A 250 g laser scanner at the front of an indoor robot has to sit level on three M5 spacers that rise from the chassis. With the scanner's centre as datum, the spacers stand 42 mm to each side and 22 mm behind, and on the centreline 52 mm behind; the scanner has a 60 × 60 mm base and takes two M3 screws from below, 22 mm to each side. The front cover's inside leaves 40 mm ahead of the datum.

Three supports always define a plane, so the part that joins them to the scanner can be one flat plate that never rocks. I laser-cut it from 3 mm 5052 aluminium.

The scanner's centre lies 22 mm ahead of the front pair of spacers, so the plate overhangs. The load is tiny: 2.5 N × 22 mm = 55 N mm, on a section of 104 × 3² / 6 = 156 mm³, is under 1 MPa. The thickness serves stiffness and a firm seat for the screws.

The outline follows the fixings. It is 104 mm wide at the front spacers and narrows to the rear one. Ahead of the datum it tapers to 64 mm at 30 mm, which still backs the scanner's base and stays clear of the cover. The corners are rounded to 6 mm.

Holes are 5.5 mm for M5 and 3.4 mm for M3, whose play takes up small errors between the spacers.

The part in FreeCAD (millimetres):

```python
"""Scanner plate."""

import FreeCAD as App
import Part
from FreeCAD import Vector

SIDES = (-1, 1)
FAR = 2100  # longer than the robot, for cuts that go right through
CLEAR = {3: 3.4, 4: 4.5, 5: 5.5, 6: 6.6, 8: 9}  # clearance holes, ISO 273 medium


def grid(dx, dy, at=(0, 0)):
    """The corners of a rectangle, or the ends of a line if one size is 0."""
    return sorted({(at[0] + i * dx / 2, at[1] + j * dy / 2) for i in SIDES for j in SIDES})


def mirrored(points):
    """A symmetric line from its right half."""
    return [(-x, y) for x, y in points[::-1]] + points


SCANNER_AT = (0, 284)
SCANNER_PLATE_T = 3
SCANNER_POSTS, SCANNER_HOLES = [(-42, 262), (42, 262), (0, 232)], grid(44, 0)


def cylinders(d, points, origin=(0, 0)):
    return [
        Part.makeCylinder(d / 2, 2 * FAR, Vector(x - origin[0], y - origin[1], -FAR))
        for x, y in points
    ]


outline = [Vector(x, y, 0) for x, y in mirrored([(14, -62), (52, -30), (52, 0), (32, 30)])]
plate = Part.Face(Part.makePolygon(outline + outline[:1])).extrude(Vector(0, 0, SCANNER_PLATE_T))
corners = [e for e in plate.Edges if e.BoundBox.ZLength > SCANNER_PLATE_T / 2]
plate = plate.makeFillet(6, corners)
plate = plate.cut(cylinders(CLEAR[5], SCANNER_POSTS, SCANNER_AT) + cylinders(CLEAR[3], SCANNER_HOLES))

result = plate
Part.show(result)
```
